- One column stands on each side of a benchtop robot's base and carries the end of a fixed beam.
- Datum: outer face of the base's side wall (x outward), middle of the column (y to the rear), bench top (z).
- Base: M8 threads behind a 5 mm wall at y = ±45, z = 48 and 108; 6 mm dowels at y = ±55, z = 78.
- Beam: underside at z = 405. Three M6 bolts come down at x = 9, y = 0, 25.5 and 44, and a 6 mm dowel at y = 13. The beam ends at x = 25, and its 5 mm end plate at x = 30.
- Cables: one of 6 mm and two of 3 mm leave the right wall through a 28 x 14 slot at y = 3, z = 78, and rise into the beam. They have plugs on, so they are laid in from the side.
- Cover strip: 58.8 mm wide and flush at x = 30, with tongues 1.4 mm thick and 64.4 mm across. It slides in from above, past the end of the beam, before the end plate is fitted.
- Foot: at z = 30, closed by a 4 mm cap on two M6 screws at x = 9, y = ±25.5.
- Load: 650 N along x at z = 455, when the tool carriage hits its stop.
- 400 a year.

- **Extruded 6063, sawn, milled and powder-coated.** The section gives the cable duct, strip grooves and screw ports over the whole length, and 400 a year use about 150 m of it.
- **Section:** 30 x 128 mm, a 5 mm back with a closed box at each side. Between them lies an open duct 60 mm wide, with grooves for a cover strip.
- **Strength:** at the upper bolts the moment is 650 N x 347 mm = 226 N m. With the bolt holes cut away, the section modulus is about 5,600 mm³, so the stress is about 40 MPa.
- **Bolts:** 14 mm counterbores run down to the 5 mm back, so short M8 screws clamp it straight to the base.
- **Dowels:** one reamed hole places the column. An 8 x 6.03 mm slot, along the line between the dowels, only keeps it upright.
- **One piece for both sides:** five M6 ports and two dowel holes lie evenly about the middle, so the column can be turned round.
- **Cable window:** 38 x 36 mm, round the base's slot.

The part in CadQuery (millimetres):

```python
"""Column. The solid's z starts at its foot, 30 mm above the bench top; the constants named _Z count from the bench top."""

import cadquery as cq

CLEAR = {3: 3.4, 4: 4.5, 5: 5.5, 6: 6.6, 8: 9}  # ISO 273, medium
CORE = {3: 2.5, 4: 3.3, 5: 4.2, 6: 5, 8: 6.8}
SIDES = (1, -1)
LEAD_IN = 0.4  # chamfer at the mouth of every fit

COLUMN_T, COLUMN_D, COLUMN_Z, BEAM_Z = 30, 128, 30, 405
COLUMN_H = BEAM_Z - COLUMN_Z
COLUMN_BACK, COLUMN_WALL, COLUMN_WEB = 5, 4, 5
COLUMN_BOLT_Y, COLUMN_BOLT_Z, COLUMN_BORE = 45, (48, 108), 14
COLUMN_DOWEL_Y, COLUMN_DOWEL_Z = 55, 78
DOWEL_SLOT = (8, 6.03)  # one dowel places the column and the other, in a slot along the line between them, keeps it upright
COLUMN_PORT_X, COLUMN_PORT_Y = 9, (-44, -25.5, 0, 25.5, 44)  # screw ports
COLUMN_RIB_Y, COLUMN_RIB_D = 13, 10  # solid ribs for the dowel that locates the beam
COLUMN_WINDOW, COLUMN_WINDOW_Z, WINDOW_R = (38, 36), 86, 7  # cable way
DOWEL_HOLE = 7
STRIP_W = 60
STRIP_T = 2
STRIP_GROOVE = 2.8


def strip_seat(face, middle, inward):
    """The mouth of a duct with a groove on each side, as corners (depth, across) from the face inward, one list for each side."""
    half = [(STRIP_W / 2, 0), (STRIP_W / 2, STRIP_T), (STRIP_W / 2 + STRIP_GROOVE, STRIP_T), (STRIP_W / 2 + STRIP_GROOVE, 2 * STRIP_T), (STRIP_W / 2, 2 * STRIP_T)]
    return [[(face + inward * depth, middle + s * across) for across, depth in half] for s in SIDES]


def screw_ports(body, m, places):
    """Bosses in an extruded section, each with a core hole that is open over 60 degrees."""
    return (
        body.pushPoints(places).circle(CORE[m] / 2 + m / 2 + 0.5).extrude(COLUMN_H)
        .pushPoints(places).circle(CORE[m] / 2).cutBlind(COLUMN_H)
        .pushPoints(places).rect(CORE[m] / 2 + m / 2 + 0.6, CORE[m] / 2, centered=(False, True)).cutBlind(COLUMN_H)
    )


def column_profile():
    half, web = COLUMN_D / 2, STRIP_W / 2 + COLUMN_WEB
    rear, front = strip_seat(COLUMN_T, 0, -1)
    corners = [(0, -half), (COLUMN_T, -half), *front, (COLUMN_BACK, -STRIP_W / 2), (COLUMN_BACK, STRIP_W / 2), *rear[::-1], (COLUMN_T, half), (0, half)]
    mouth = cq.selectors.BoxSelector(
        (COLUMN_T - 0.5, -STRIP_W / 2 - 1, 1), (COLUMN_T + 0.5, STRIP_W / 2 + 1, COLUMN_H - 1)
    )
    pockets = (
        cq.Workplane("XY")
        .pushPoints([((COLUMN_BACK + COLUMN_T - COLUMN_WALL) / 2, s * (web + half - COLUMN_WALL) / 2) for s in SIDES])
        .rect(COLUMN_T - COLUMN_BACK - COLUMN_WALL, half - COLUMN_WALL - web)
        .extrude(COLUMN_H)
        .edges("|Z").fillet(1.5)
    )
    body = (
        cq.Workplane("XY")
        .polyline(corners).close().extrude(COLUMN_H)
        .edges("|Z and <X").fillet(1)
        .edges("|Z and >X and (>Y or <Y)").fillet(1.5)
        .edges(mouth).fillet(0.5)
        .cut(pockets)
        .pushPoints([(COLUMN_BACK, s * STRIP_W / 2) for s in SIDES]).rect(8, 4).extrude(COLUMN_H)
        .pushPoints([(COLUMN_PORT_X, s * COLUMN_RIB_Y) for s in SIDES]).circle(COLUMN_RIB_D / 2).extrude(COLUMN_H)
    )
    return screw_ports(body, 6, [(COLUMN_PORT_X, y) for y in COLUMN_PORT_Y])


def make_column():
    dowel_z = COLUMN_DOWEL_Z - COLUMN_Z
    window = (
        cq.Workplane("YZ", origin=(0, 0, COLUMN_WINDOW_Z - COLUMN_Z))
        .rect(*COLUMN_WINDOW).extrude(COLUMN_T)
        .edges("|X").fillet(WINDOW_R)
    )
    slot_mouth = cq.selectors.BoxSelector(
        (-0.1, -COLUMN_DOWEL_Y - 5, dowel_z - 5), (0.1, -COLUMN_DOWEL_Y + 5, dowel_z + 5)
    )
    column = (
        column_profile()
        .cut(window)
        .copyWorkplane(cq.Workplane("YZ", origin=(0, -COLUMN_DOWEL_Y, dowel_z)))
        .slot2D(*DOWEL_SLOT).cutBlind(COLUMN_BACK)
        .edges(slot_mouth).chamfer(LEAD_IN)
    )

    # bolt
    column = (
        column.copyWorkplane(cq.Workplane("YZ", origin=(COLUMN_T, 0, 0)))
        .pushPoints([(s * COLUMN_BOLT_Y, z - COLUMN_Z) for z in COLUMN_BOLT_Z for s in SIDES])
        .cboreHole(CLEAR[8], COLUMN_BORE, COLUMN_T - COLUMN_BACK)
    )
    # dowel
    column = (
        column.copyWorkplane(cq.Workplane("ZY"))
        .pushPoints([(dowel_z, COLUMN_DOWEL_Y)])
        .cskHole(6, 6 + 2 * LEAD_IN, 90, COLUMN_BACK)
    )
    # beam and beam dowel
    ribs = [(COLUMN_PORT_X, s * COLUMN_RIB_Y) for s in SIDES]
    column = (
        column.copyWorkplane(cq.Workplane("XY", origin=(0, 0, COLUMN_H)))
        .pushPoints([(COLUMN_PORT_X, y) for y in COLUMN_PORT_Y]).hole(6, 18)
        .pushPoints(ribs).cskHole(6, 6 + 2 * LEAD_IN, 90, DOWEL_HOLE)
        .pushPoints(ribs).hole(6 - 0.2, DOWEL_HOLE + 0.5)
    )
    # cap
    return (
        column.copyWorkplane(cq.Workplane(cq.Plane((0, 0, 0), (0, 1, 0), (0, 0, -1))))
        .pushPoints([(y, COLUMN_PORT_X) for y in COLUMN_PORT_Y[1::2]])
        .hole(6, 11)
    )


result = make_column()
```
